A coil of floating cable hangs near the top of a rover's mast until it is launched. Design the piece that grips the mast and carries the coil's hook.

The mast is a plain 32 mm aluminium tube, and may not be drilled here. Take its axis as datum, x to the left and y aft. The hook is a flat 6 mm plate with two 5.5 mm holes at x −42 and −28. Its back lies in the plane y = −24, and its holes are 6 mm above the underside of your part. The coil pulls down at x −77.

Coil and floats weigh 0.73 kg, and shocks reach 3 g. The crew should be able to set height and direction with one key. Above the underside there is 37 mm to the top of the tube. Salt water; 20 a year.

The tube may not be drilled, so the hanger is a split collar that one screw closes. It is milled from 6061-T6 flat bar, 12 mm thick, which uses a third of the height available.

The bore is 32.2 mm and slips over the tube. A 3.2 mm slit opens it to the left, between two lugs. One M6 screw crosses them 30 mm from the axis, with a clearance hole in the front lug and a thread in the rear one, so no nut has to be held.

To the right the body runs out to x −50 and gives the hook a flat seat at y −24. Two M5 threads, 12 mm deep, sit at mid-thickness. Its rear corner is cut away at a slant, where nothing is fastened.

At 3 g the coil pulls with 21 N at 77 mm, or 1.7 N m. That is small for an M6 pinch, and about 8 mm of metal remains in front of and behind the bore.

CAD program (build123d, mm):

```python
"""Hanger."""

from functools import cache
from build123d import *

SIGNAL_PORT, POWER_PORT = 11.11, 15.88
PITCH = {3: 0.5, 4: 0.7, 5: 0.8, 6: 1, 8: 1.25, 10: 1.5, 12: 1.75, SIGNAL_PORT: 1.27, POWER_PORT: 1.411}
CORE = {3: 2.5, 4: 3.3, 5: 4.2, 6: 5, 8: 6.8, 10: 8.5, 12: 10.2, SIGNAL_PORT: 9.9, POWER_PORT: 14.5}
CLEAR = {3: 3.4, 4: 4.5, 5: 5.5, 6: 6.6, 8: 9, 10: 11}
MAST_D = 32
COLLAR_T, COLLAR_BORE, SLIT, PINCH_X = 12, MAST_D + 0.2, 3.2, 30
HANGER_W = 48
HOOK_SCREWS = (-42, -28)
UP, DOWN = (Align.CENTER, Align.CENTER, Align.MIN), (Align.CENTER, Align.CENTER, Align.MAX)
Y = Vector(0, 1, 0)
Z = Vector(0, 0, 1)


def facing(points, out):
    return [Location(Plane(origin=p, z_dir=out)) for p in points]


def holes(points, out, d, depth):
    """Holes, or threads right through, from a face that looks along out."""
    with Locations(*facing(points, out)):
        Cylinder(d / 2, depth, align=DOWN, mode=Mode.SUBTRACT)


def blind_threads(points, out, d, depth):
    """The tap drill goes two pitches past the thread and ends in its point."""
    holes(points, out, d, depth)
    drilled = depth + 2 * PITCH[d]
    with Locations(*facing(points, out)), Locations((0, 0, -drilled)):
        Cylinder(CORE[d] / 2, drilled, align=UP, mode=Mode.SUBTRACT)
        Cone(0, CORE[d] / 2, 0.3 * CORE[d], align=DOWN, mode=Mode.SUBTRACT)


def rounded_outline(*corners):
    """A flat outline, anticlockwise: (x, y) or (x, y, radius) for each corner."""
    with BuildSketch() as outline:
        Polygon(*[c[:2] for c in corners], align=None)
        for corner in corners:
            if len(corner) > 2:
                fillet(outline.vertices().sort_by_distance((*corner[:2], 0))[0], corner[2])
    return outline.sketch


def pinch_collar():
    """Bore, slit and screw hole of a collar whose lugs point to +x."""
    holes([(0, 0, 0)], -Z, COLLAR_BORE, COLLAR_T)
    Box(100, SLIT, COLLAR_T, align=(Align.MIN, Align.CENTER, Align.MIN), mode=Mode.SUBTRACT)
    holes([(PINCH_X, -13, COLLAR_T / 2)], -Y, CLEAR[6], 13)
    holes([(PINCH_X, 13, COLLAR_T / 2)], Y, 6, 13)


@cache
def make_hanger():
    half = HANGER_W / 2
    with BuildPart() as hanger:
        extrude(rounded_outline((-50, -half, 3), (12, -half, 8), (22, -13, 6), (52, -13, 5), (52, 13, 5), (22, 13, 6), (12, half, 8), (-20, half, 12), (-50, 0, 8)), COLLAR_T)
        pinch_collar()
        blind_threads([(x, -half, COLLAR_T / 2) for x in HOOK_SCREWS], -Y, 5, 12)
    return hanger.part


result = make_hanger()
```
